This is the first bone of a robot finger, 3,200 a year, turning 0 to 85 degrees on a 2.5 mm pin in a 12.6 mm wide lane of the palm and carrying the fingertip on a second 2.5 mm pin, 40 mm further out, in a fork with a 9.5 mm gap. Taking the first pin as datum, with the finger straight, a servo's 1.5 mm blade pushes with up to 180 N on a 2 mm pin that this part holds 5.2 mm toward the back of the finger and 4.7 mm toward the wrist, and a 1.5 mm link crosses the part from a palm pin 4.8 mm on the palm side and 4.4 mm toward the wrist to a fingertip pin 4.8 mm on the back side and 35.6 mm out. Fingers lie 20 mm apart, and visitors will touch them.

At 3,200 a year a mould pays, and PA6-GF30 is stiff enough to hold small pins. The body is 18 mm wide, which leaves 2 mm between fingers, and has rounded corners for people's hands. Rounding its four long corners alone would leave square edges on the rims at both ends, which stand out round the tongues where hands reach them. So these rims are rounded too, by 0.5 mm.

A tongue at each end fits its neighbour: 12 mm wide at the palm, 9 mm at the fingertip. The upper one reaches back round the servo's pin.

Blade and link both need a way through the middle. One slot, about 2 mm wide and open to the palm side, serves both, and a single slide forms it. It splits each tongue into two cheeks, while along the middle of the body about 3.5 mm of back stays closed and ties the halves together. The servo's pin then bears on 10 mm of plastic: 180 / (2 × 10) = 9 MPa.

The same slide forms two grooves that core out the thick flanks, so that they cool evenly. The hinge holes are moulded small and drilled to 2.7 mm, which gives the pins free running.

The part in build123d (millimetres):

```python
"""Finger phalanx."""

import math
from bisect import bisect
from functools import cache
from itertools import accumulate
from build123d import *

CUT, KEEP = Mode.SUBTRACT, Mode.INTERSECT
X, Y, Z = Vector(1, 0, 0), Vector(0, 1, 0), Vector(0, 0, 1)


def polar(r, angle, centre=(0, 0)):
    return centre[0] + r * math.cos(math.radians(angle)), centre[1] + r * math.sin(math.radians(angle))


SEAM = 0.6
DRAFT = 1.5
THUMB = ((-31, -10.5, 10, -9.5, 9.5, 3), (-15, -11.5, 13, -10.5, 10.5, 2.8), (2, -12.5, 16.3, -11.5, 11.5, 2.7))
FINGER_W = 18
FINGER_BEND = 85
PHALANX = 40
THUMB_PHALANX = 29
DRIVE_PIN = polar(7, FINGER_BEND / 2)


def outline(points, grow=0):
    """A face through corners (u, v) or rounded corners (u, v, radius), with all sides moved out by grow."""
    ring = [Vector(*p[:2]) for p in points]
    sense = math.copysign(1, sum(a.cross(b).Z for a, b in zip(ring, ring[1:] + ring[:1])))
    ends = []
    for k, at in enumerate(ring):
        a, b = (ring[k - 1] - at).normalized(), (ring[(k + 1) % len(ring)] - at).normalized()
        half, convex = math.acos(a.dot(b)) / 2, math.copysign(1, b.cross(a).Z) * sense
        inward = (a + b).normalized()
        at -= inward * (convex * grow / math.sin(half))
        r = points[k][2] + convex * grow if len(points[k]) > 2 else 0
        ends.append((at + a * (r / math.tan(half)), at + inward * (r / math.sin(half) - r), at + b * (r / math.tan(half))) if r > 0 else (at,))
    edges = []
    for this, following in zip(ends, ends[1:] + ends[:1]):
        if len(this) == 3:
            edges.append(Edge.make_three_point_arc(*this))
        if (following[0] - this[-1]).length > 1e-6:
            edges.append(Edge.make_line(this[-1], following[0]))
    return Face(Wire(edges))


def corners(u0, u1, v0, v1, r=0):
    return [(u, v, r) if r else (u, v) for u, v in ((u0, v0), (u1, v0), (u1, v1), (u0, v1))]


def oblong(*sizes):
    return outline(corners(*sizes))


def disc(d, centre=(0, 0)):
    return Face(Wire.make_circle(d / 2, Plane((*centre, 0))))


def across(axis, at):
    """The sketch plane square to an axis: (y, z) across x, (x, z) across y, (x, y) across z."""
    return {"x": Plane.YZ.offset(at), "y": Plane.XZ.offset(-at), "z": Plane.XY.offset(at)}[axis]


def slab(sketch, axis, start, end):
    return Solid.extrude(across(axis, start) * sketch, {"x": X, "y": Y, "z": Z}[axis] * (end - start))


def pad(sketch, axis, start, end, mode=Mode.ADD):
    """Extrudes one or several sketches along an axis, from start to end."""
    faces = [across(axis, start) * s for s in (sketch if isinstance(sketch, list) else [sketch])]
    extrude(faces, amount=end - start, dir={"x": X, "y": Y, "z": Z}[axis], mode=mode)


def turned(profile, axis="z", centre=(0, 0)):
    """The solid of a profile (radius, place along the axis), revolved about that axis."""
    along = {"x": X, "y": Y, "z": Z}[axis]
    plane = Plane(across(axis, 0).from_local_coords(centre), z_dir=along, x_dir=across(axis, 0).x_dir)
    return plane * Solid.revolve(Plane.XZ * outline(profile), 360, Axis.Z)


def drill(places, axis, face, way, *steps, lead=0, point=False):
    """Stepped holes (diameter, depth) from a face, going along the axis (way 1) or against it (-1), with a lead-in chamfer. point: they end in a twist drill's cone."""
    profile, top = [(0, face), (steps[0][0] / 2 + lead, face)], lead
    for d, depth in steps:
        profile += [(d / 2, face + way * top)] * bool(top) + [(d / 2, face + way * depth)]
        top = depth
    add([turned(profile + [(0, face + way * (top + 0.3 * d * point))], axis, p) for p in places], mode=CUT)


def section(z, x0, x1, y0, y1, n, mid, slope, skirt):
    """A skin's outline at height z: x0 to x1 wide at y = mid, y0 to y1 deep. n: 2 an ellipse, 3 full, 6 nearly square; slope is the draft from mid.
    skirt: behind mid its sides run straight on."""
    x, half, edges = (x0 + x1) / 2, (x1 - x0) / 2, []
    for deep in (y0 - mid, y1 - mid):
        lean = min(slope * abs(deep), 0.6 * half)
        turns = [k * math.pi / 200 for k in range(201)]
        rise = [abs(math.sin(t)) ** (2 / n) if 0 < k < 200 else 0 for k, t in enumerate(turns)]
        fine = [(x + (half - lean * r) * math.copysign(abs(math.cos(t)) ** (2 / n), math.cos(t)), mid + deep * r) for t, r in zip(turns, rise)]
        run = [0, *accumulate(math.dist(a, b) for a, b in zip(fine, fine[1:]))]
        spots = [(bisect(run, s := run[-1] * k / 12) - 1, s) for k in range(1, 12)]
        between = [[a + (b - a) * (s - run[i]) / (run[i + 1] - run[i]) for a, b in zip(fine[i], fine[i + 1])] for i, s in spots]
        ways = [Vector(-lean, way * deep, 0).normalized() * (run[-1] / 12) for way in (1, -1)]
        edges.append(Edge.make_spline([Vector(*p, z) for p in (fine[0], *between, fine[-1])], ways, parameters=list(range(13)), scale=False))
    if skirt:
        flare = slope * (y1 - mid)
        edges[1:] = Wire.make_polygon([(x0, mid, z), (x0 - flare, y1, z), (x1 + flare, y1, z), (x1, mid, z)], close=False).edges()
    return Wire(edges)


def even(rows, count):
    """Rows at even steps, on curves that pass through the given ones and never overshoot them."""
    steps = [math.hypot(b[0] - a[0], max(abs(v - u) for u, v in zip(a[1:5], b[1:5]))) for a, b in zip(rows, rows[1:])]
    rates = [[(v - u) / h for u, v in zip(a, b)] for a, b, h in zip(rows, rows[1:], steps)]
    slopes = [rates[0], *([2 * p * q / (p + q) if p * q > 0 else 0 for p, q in zip(a, b)] for a, b in zip(rates, rates[1:])), rates[-1]]
    out = []
    for i in range(count):
        s, k = i * sum(steps) / (count - 1), 0
        while k < len(steps) - 1 and s > steps[k]:
            s, k = s - steps[k], k + 1
        t, h = s / steps[k], steps[k]
        out.append([(1 + 2 * t) * (1 - t) ** 2 * a + t * (1 - t) ** 2 * h * p + t * t * (3 - 2 * t) * b + t * t * (t - 1) * h * q for a, b, p, q in zip(rows[k], rows[k + 1], slopes[k], slopes[k + 1])])
    return out


@cache
def skin(rows, wall=0.0, mid=0.0, draft=0.0, count=22, skirt=False):
    """A smooth solid through rows (z, x0, x1, y0, y1, n), widest at y = mid. With wall: the surface that lies so far inside it."""
    rows = even(rows, count)
    pairs = [(rows[max(k - 1, 0)], rows[min(k + 1, count - 1)]) for k in range(count)]
    slopes = [[(b[i] - a[i]) / (b[0] - a[0]) * (-1 if i % 2 else 1) for i in range(1, 5)] for a, b in pairs]
    sections = []
    for row, slope in zip(rows, slopes):
        mean = sum(slope) / 4
        rise = wall * mean / math.hypot(1, mean)
        sides = [row[i] + (wall * math.hypot(1, s) - rise * s) * (1 if i % 2 else -1) for i, s in zip(range(1, 5), slope)]
        steep = min(math.hypot(1, max(abs(slope[0]), abs(slope[1]))), 4)
        sections.append(section(row[0] + rise, *sides, row[5], mid, math.tan(math.radians(draft)) * steep, skirt))
    return Solid.make_loft(sections)


def tapered(shape, axis, start, end, angle=DRAFT, grow=0, at=None):
    """A prism that widens by angle toward its end, and has its size at the start or at at. shape: the corners of an outline, or a function that gives a face moved out by so much."""
    face = shape if callable(shape) else lambda by: outline(shape, by)
    spread = lambda level: (level - (start if at is None else at)) * math.copysign(1, end - start) * math.tan(math.radians(angle))
    return Solid.make_loft([across(axis, level) * face(grow + spread(level)).outer_wire() for level in (start, end)], ruled=True)


def two_way(shape, half, angle=-1):
    """A prism across y that has its size at the parting y = 0, and draft to both sides of it."""
    return tapered(shape, "y", 0, half, angle) + tapered(shape, "y", 0, -half, angle)


ROOT_W, KNUCKLE_PIN, LINK_PIN = 12, 2.5, 2


def thumb_joint(z, way, gap=0):
    """What lies above (way 1) or below a joint of the thumb: a round knuckle, with its crease on the palm side."""
    crease = math.tan(math.radians(28)) * (-1 if gap else 1)
    body = outline([(u, z + way * (v - gap)) for u, v in ((0, 0), (60, 0), (60, 70), (-60, 70), (-60, 14 * crease), (-14, 14 * crease))])
    return slab(body, "y", -20, 20) + slab(disc(FINGER_W + 2 * gap, (0, z)), "y", -20, 20)


def phalanx_blank(length):
    """The body with a tongue at each end, and its pin holes."""
    half = FINGER_W / 2
    with BuildPart() as phalanx:
        if length == THUMB_PHALANX:
            add(skin(THUMB, count=6) - thumb_joint(0, 1, SEAM) - thumb_joint(-length, -1, SEAM))
        else:
            pad(outline([(-9, 0), (-8.8, -half, 5), (9.3, -half, 5), (9.5, 0)]), "z", -length, 0)  # one half, then its mirror image
            add(tapered(corners(-12, 12, 9.6 - length, -9.6), "y", 1, -half - 1, -1, at=0), mode=KEEP)
            fillet(phalanx.edges().filter_by(lambda e: e.bounding_box().size.Z < 1 and e.center().Y < -1), 0.5)  # the rims of both ends, for people's hands
            mirror(about=Plane.XZ)
        add(two_way([(-4.6, 4.6, 4.5), (2.5, 4.6), (3.5, 7.6, 1.5), (8.6, 7.6, 3.6), (8.6, -10), (-7, -10), (-4.6, -7.5), (-3, -6, 1), (-3, -3.6), (-4.6, -2)], ROOT_W / 2))
        add(two_way([(-7, 10 - length), (-4.4, -4.4 - length, 4.3), (4.4, -4.4 - length, 4.3), (4.4, 2 - length), (3, 3.6 - length), (3, 6 - length), (7, 10 - length)], 4.5))
        drill([(0, 0), (0, -length)], "y", half, -1, (KNUCKLE_PIN + 0.17, FINGER_W))  # formed under size, then drilled 2.7
        drill([DRIVE_PIN], "y", half, -1, (LINK_PIN, FINGER_W))
    return phalanx.part


def phalanx_slide(length):
    """What is cleared from the palm side: the slot for link and ram, and in a finger two grooves that core out its cheeks."""
    profile = outline([(-40, 10), (12, 10), (12, -9.4), (6, -9.7), (6, 9.7 - length), (12, 9.4 - length), (12, -length - 10), (-40, -length - 10)])
    slot = slab(profile, "y", -3, 3) & tapered(corners(-1, 1, -80, 20), "x", 13, -41, 0.7, at=6)
    if length == THUMB_PHALANX:
        return slot
    grooves = [tapered(corners(side * 3.7, side * 5.5, 12.5 - length, -12.5, 0.8), "x", 5.5, -16, 0.7) for side in (1, -1)]
    return slot + [*grooves, slab(oblong(-8, 8, -length - 10, 10), "x", -40, -15)]


length = PHALANX

with BuildPart() as phalanx:
    add(phalanx_blank(length))
    add(phalanx_slide(length), mode=CUT)

result = phalanx.part
```
